Two arms of a racing quadcopter meet at each end of its base, and this part closes the stack above them while anchoring two rubber bands that suspend the flight controller. From the craft's centre, with x toward that end, four M3 screws come up from below at (23.7, ±23.7) and (29.0, ±14.8), end 3 mm above this part's underside and need their threads here. Each band is 4 mm wide, runs parallel to its arm's 45 degree diagonal and 8.7 mm to the outer side of it, and pulls inward with 9 N from an anchor 47 mm out; the suspended plate, at the same height, reaches x = 19.2 and 25.7 mm out along the diagonals, and needs a few millimetres to swing. Yearly need: 4,000.

The part has to hold four threads and two band anchors at one level, so a single flat plate does both, routed from 1.5 mm carbon/epoxy laminate, 3K twill T300 with its fibres along x and y. Sheet this thin would hold only three turns of an M3 thread, so the four holes are 4.2 mm and take knurled press nuts.

A bridge about 10 mm wide runs across the craft and ties both arm roots together. Its inner edge at x = 24.3 leaves 5 mm for the suspended plate to swing fore and aft.

From each end a finger reaches out to the band. The band loops over an edge at 47 mm, in a seat 5.2 mm wide between two prongs, so a 4 mm band lies flat and cannot walk off sideways. The load is small: 9 N acting 2.7 mm from the finger's root, on a section 5 x 1.5 mm, gives 4 MPa. The seat is open outward, so a band can be changed by hand.

CAD program (FreeCAD, mm):

```python
"""Hook plate."""

from math import cos, radians, sin, tan
import FreeCAD as App
import Part
from FreeCAD import Vector

THIN = 1.5
ARM_ANGLE = 45
ARM_SCREWS = [(33.5, 0), (31, -10)]


def on_arm(u, w, *radius):
    """A place on the rear right arm, as x and y."""
    a = radians(ARM_ANGLE)
    return (u * cos(a) - w * sin(a), u * sin(a) + w * cos(a), *radius)


BAND_AT_W = 8.7
BAND_OUTER_U = 47
FORK_W0, FORK_W1 = BAND_AT_W - 2.6, BAND_AT_W + 2.6
NUT_HOLE = 4.2  # the nut's knurl, 4.6 across, cuts into this hole
HOOK_HALF = [(34.5, 15, 80), on_arm(45.5, 2.6, 2), on_arm(49.2, 3.2, 1.2), on_arm(49.2, FORK_W0, 1.2),
             on_arm(BAND_OUTER_U, FORK_W0, 0.8), on_arm(BAND_OUTER_U, FORK_W1, 0.8), on_arm(51, FORK_W1, 1),
             on_arm(51, 13.5, 1), on_arm(42, 14.6, 3), on_arm(42, 6, 3), on_arm(29.3, 4.2, 4), on_arm(29.3, -2.5, 4),
             (24.3, 15.5, 4)]


def rounded(corners):
    """A face through corners (x, y, radius)."""
    points = [Vector(x, y, 0) for x, y, _ in corners]
    arcs = []
    for i, (x, y, radius) in enumerate(corners):
        corner = points[i]
        back = (points[i - 1] - corner).normalize()
        ahead = (points[(i + 1) % len(points)] - corner).normalize()
        inward = (back + ahead).normalize()
        half_angle = back.getAngle(ahead) / 2
        reach = radius / tan(half_angle)
        middle = corner + inward * (radius / sin(half_angle) - radius)
        arcs.append(Part.Arc(corner + back * reach, middle, corner + ahead * reach))
    edges = []
    for i, arc in enumerate(arcs):
        edges.append(Part.LineSegment(arcs[i - 1].EndPoint, arc.StartPoint).toShape())
        edges.append(arc.toShape())
    return Part.Face(Part.Wire(edges))


def both_sides(half):
    """The corners of one side, and their mirror image across the x axis."""
    return half + [(x, -y, r) for x, y, r in reversed(half)]


def arm_screw_places(ends=(1, -1)):
    return [(end * x, side * y) for end in ends for side in (1, -1) for x, y in (on_arm(*s) for s in ARM_SCREWS)]


plate = rounded(both_sides(HOOK_HALF)).extrude(Vector(0, 0, THIN))
for x, y in arm_screw_places(ends=(1,)):
    plate = plate.cut(Part.makeCylinder(NUT_HOLE / 2, THIN + 2, Vector(x, y, -1)))

result = plate
Part.show(result)
```
